A heavy mast slides along two rails toward the leg tips of a forklift robot. At the front end of each rail something must end its travel, softly first and then hard. It has to be removable, because the mast is run onto the rails from this end. One design should serve both sides; 300 a year.

Measure from the frame beam's face (x, outward into the slot), the leg tips (y) and the floor (z).
- The mast's stop dog covers x = 10 to 61, z = 181 to 196, and its front face may come to y = 158 freely.
- There it meets a rubber buffer, 20 mm across and 12 mm tall with a 10 mm M6 stud, which may be squeezed 4 mm.
- The drive can push with 6.4 kN, perhaps all on one side.
- A rail block passes above z = 201; a sheet ledge lies at z = 176.

Between ledge and block there are 25 mm, so I cut the stop from 20 mm S355 plate. It lies flat, 1 mm above the ledge and 4 mm under the block. Being the same from both faces, it is turned over for the other side.

The buffer screws into the rear end, at y = 146 and 16 mm from the beam, so its face waits at y = 158. Beside it a horn, 28 to 39 mm from the beam, reaches to y = 154. The dog squeezes the rubber by 4 mm and then meets steel. The horn's root is 20 × 20 mm: 6.4 kN gives 16 MPa of shear.

Three M10 screws pass through the 30 mm width into the beam, 25 mm apart, and come out from the slot. If they had to take the push in shear, each would see about 37 MPa.

CAD program (CadQuery, mm):

```python
"""Rail stop, as it lies on the right-hand side. x = 0 is the beam's face, with the slot toward -x; y counts from the leg tips; z = 0 is the middle of the plate, 187 above the floor."""

import cadquery as cq

HEAVY = 25  # frame plate
PLATE = 20
BEAM_X = (369, 369 + HEAVY)
REACH = 1220  # it brings the forks' heels 5 ahead of the bumpers
BUFFER_H = 12
OVERRUN = 4  # into the buffers, until steel meets steel
DOG_AT = (95, 181)  # its front on the mast, and its underside
RAIL_STOP = (30, 45)  # width, front end
RAIL_STOP_HORN = (28, 39, 20)  # from and to, measured from the beam, and the length of its root
FRONT_BUFFER_X = 353
MAST_Y = 1283
PITCH = {3: 0.5, 4: 0.7, 5: 0.8, 6: 1, 8: 1.25, 10: 1.5, 12: 1.75, 16: 2}
CLEAR = {3: 3.4, 4: 4.5, 5: 5.5, 6: 6.6, 8: 9, 10: 11, 12: 13.5, 16: 17.5}


def tap(plane, size, depth):
    """Blind tapped hole along the plane's normal; the tap drill goes two pitches deeper."""
    thread = cq.Workplane(plane).circle(size / 2).extrude(depth)
    core = cq.Workplane(plane).circle((size - PITCH[size]) / 2).extrude(depth + 2 * PITCH[size])
    return thread.union(core)


DOG_Y = MAST_Y + DOG_AT[0] - REACH  # at full reach
RAIL_STOP_Y = (RAIL_STOP[1], DOG_Y - BUFFER_H, DOG_Y - OVERRUN)  # front end, buffer's seat, horn

w, (near, far, root), (front, pad, horn) = RAIL_STOP[0], RAIL_STOP_HORN, RAIL_STOP_Y
RAIL_STOP_SCREWS = [(front + y, 0) for y in range(15, 66, 25)]

# the front block passes over it; the trolley's dog meets its buffer, and then its horn
stop = (
    cq.Workplane("XY", origin=(0, 0, -PLATE / 2))
    .polyline([(0, front), (0, pad), (-near, pad), (-near, horn), (-far, horn), (-far, pad - root), (-w, pad - root), (-w, front)])
    .close()
    .extrude(PLATE)
    .edges("|Z").edges("<Y").edges("<X")
    .fillet(4)
)
screws = cq.Workplane("YZ").pushPoints(RAIL_STOP_SCREWS).circle(CLEAR[10] / 2).extrude(-w)
buffer_seat = cq.Plane.named("XZ", origin=(FRONT_BUFFER_X - BEAM_X[0], pad, 0))

result = stop.cut(screws).cut(tap(buffer_seat, 6, 13))
```
